- One of three seats under a 90 kg ballast box on a robot. The other two stand further forward.
- Datum: the rear rail's top face, on its slot's centre line, at the robot's middle. The rail is 40 wide, with corners R4 and an 8 mm slot across the robot for M5 nuts.
- The other seats are 28 high, 122.5 to each side, and 104 to 112 ahead of the datum.
- The box is flat underneath. Its rear edge lies 5 to 20 behind the datum, and its centre of weight 55 to 110 ahead.
- A computer housing fills the rail from 17 right of the middle to 105 left of it.
- The box is strapped down, and may slide a little as it is set in place.
- Knock: 150 N forwards, 25 above the rail.
- Indoor use; ten needed a year.

With the box's weight furthest back, this seat takes the largest share: 883 x (112 - 55) / (112 - 20) = 550 N.

It is a plain block, 30 x 30 mm and 28 high, level with the other two seats. Less the screw's bore it offers the box about 810 mm², so the pressure there is 0.7 MPa. Underneath it bears only on the rail's flats, 12 mm ahead of the slot and 6 mm behind it: 550 / (18 x 30) = 1.0 MPa. PETG, printed solid, is ample.

It stands 34 mm right of the middle, as near the middle as the housing allows with 2 mm between them. That keeps the three seats a broad triangle under the load. It runs from the rail's front edge to 10 mm behind the slot's centre line, where the box nearly always covers it.

One M5 screw, sunk on a 3 mm seat, holds it. A knock levers it over the end of the rail's flat, 16 mm ahead: 150 x 25 / 16 = 230 N. Two ribs in the slot stop the block turning when the box slides.

CAD program (CadQuery, mm):

```python
"""Load bearer. z = 0 lies on the rail, with the slot along x; y runs to the rear.

The origin is on the slot's centre line, 34 right of the robot's middle.
"""

import cadquery as cq

PROFILE = 40
HALF = PROFILE / 2
CLEAR = {2.5: 2.9, 3: 3.4, 4: 4.5, 5: 5.5, 6: 6.6, 8: 9}  # clearance holes, ISO 273 medium
RIB_L, RIB_W, RIB_H = 8, 7.6, 2  # a rib in the slot keeps a printed piece square
REST_H = 28
REST_SEAT = 3
REST_BORE = 10.5
BEARER_W = 30
BEARER_REAR = 10

ribs = (
    cq.Workplane("XY")
    .rarray(BEARER_W - RIB_L, 1, 2, 1)
    .rect(RIB_L, RIB_W)
    .extrude(-RIB_H)
)

bearer = (
    cq.Workplane("XY", origin=(0, -HALF, 0))
    .box(BEARER_W, HALF + BEARER_REAR, REST_H, centered=(True, False, False))
    .edges("|Z")
    .fillet(2)
    .union(ribs)
    .faces(">Z")
    .workplane(origin=(0, 0, REST_H))
    .cboreHole(CLEAR[5], REST_BORE, REST_H - REST_SEAT)
)

result = bearer
```
